- The last gear of a small robot's wheel drive. It turns the wheel's axle at 60 rpm.
- Datum: the housing's joint face, measured along the axle.
- Axle: steel, with a knurled seat of 4.1 mm diameter from 1 to 5 mm. The gear is pushed on toward the 5 mm end.
- Driving pinion: brass, 12 teeth, module 0.5, 20°, profile shift +0.3, from 1.3 to 5.7 mm, 13 mm from the axle.
- Ratio: 3.33:1.
- A bush flange ends at 0.8 mm; the next gear starts at 5.7 mm. The housing leaves a radius of 11.5 mm.
- Torque 0.07 N m rated, 0.23 N m peak.
- Grease, no sand. Two needed a year.

Twelve teeth and 3.33:1 give 40 teeth. A shift of -0.3 answers the pinion's +0.3, so the pair keeps its plain 13 mm centre distance. The tip circle is 20.7 mm and clears the housing by 1.15 mm.

This mesh carries the most force in the drive: 0.23 N m / 10 mm = 23 N at peak. I use the whole 4 mm seat for the face width. The pinion covers 3.7 mm of it, which with a form factor of 0.35 gives 23 / (3.7 × 0.5 × 0.35) = 36 MPa at the tooth root, and about 11 MPa at rated torque. Acetal yields near 65 MPa and runs quietly on brass.

The 4 mm bore presses onto the 4.1 mm knurl, which bites into the plastic and carries the torque without a key. A 0.3 mm lead-in on the leading face starts it straight. The blank is turned and reamed before hobbing.

The model, in build123d:

```python
"""Output gear. z = 0 is its leading face, 5 mm from the joint face; z points back toward the joint face."""

from math import acos, cos, pi, radians, sin, tan
from build123d import *

CUT = Mode.SUBTRACT
SIDES = (1, -1)  # the two flanks of a tooth
DOWN = Rot(180, 0, 0)
MODULE, SHIFT, BACKLASH, PRESSURE_ANGLE = 0.5, 0.3, 0.05, 20
OUTPUT_TEETH = 40
OUTPUT_T = 4
GEAR_BORE = 4
LEAD_IN = 0.3


def profile(points, plane=Plane.XZ):
    with BuildSketch(plane) as outline:
        Polygon(*points, align=None)
    return outline.sketch


def turned(points):
    with BuildPart() as piece:
        revolve(profile(points), Axis.Z)
    return piece.part


def drilled(d, depth, countersink=0):
    """A drilled hole from z = 0 down, with its point."""
    mouth = [(countersink / 2, 2), (countersink / 2, 0), (d / 2, (d - countersink) / 2)] if countersink else [(d / 2, 2)]
    return turned([(0, 2), *mouth, (d / 2, -depth), (0, -depth - 0.3 * d)])


def tip_d(teeth, shift):
    return MODULE * (teeth + 2 + 2 * shift)


def gear_outline(teeth, shift):
    """Involute teeth, the first on +x."""
    alpha, pitch = radians(PRESSURE_ANGLE), MODULE * teeth / 2
    base, tip = pitch * cos(alpha), tip_d(teeth, shift) / 2
    root = tip - 2.25 * MODULE
    foot = max(base, root)

    def flank(r, side, k=0):
        roll = acos(min(base / r, 1))
        half = (pi / 2 + 2 * shift * tan(alpha) - BACKLASH / MODULE) / teeth + tan(alpha) - alpha - tan(roll) + roll
        return r * cos(2 * pi * k / teeth + side * half), r * sin(2 * pi * k / teeth + side * half)

    with BuildLine() as tooth:
        for side in SIDES:
            ThreePointArc(*[flank(r, side) for r in (foot, (foot + tip) / 2, tip)])
            if root < foot:
                Line(flank(root, side), flank(foot, side))
        RadiusArc(flank(tip, -1), flank(tip, 1), -tip)
        RadiusArc(flank(root, 1), flank(root, -1, 1), -root)
    return Face(Wire([edge.rotate(Axis.Z, k * 360 / teeth) for k in range(teeth) for edge in tooth.edges()]))


teeth = OUTPUT_TEETH
shift = -SHIFT
width = OUTPUT_T
bore = GEAR_BORE

with BuildPart() as wheel:
    extrude(gear_outline(teeth, shift), width, dir=(0, 0, 1))
    add(drilled(bore, width, bore + 2 * LEAD_IN).moved(DOWN), mode=CUT)

result = wheel.part
```
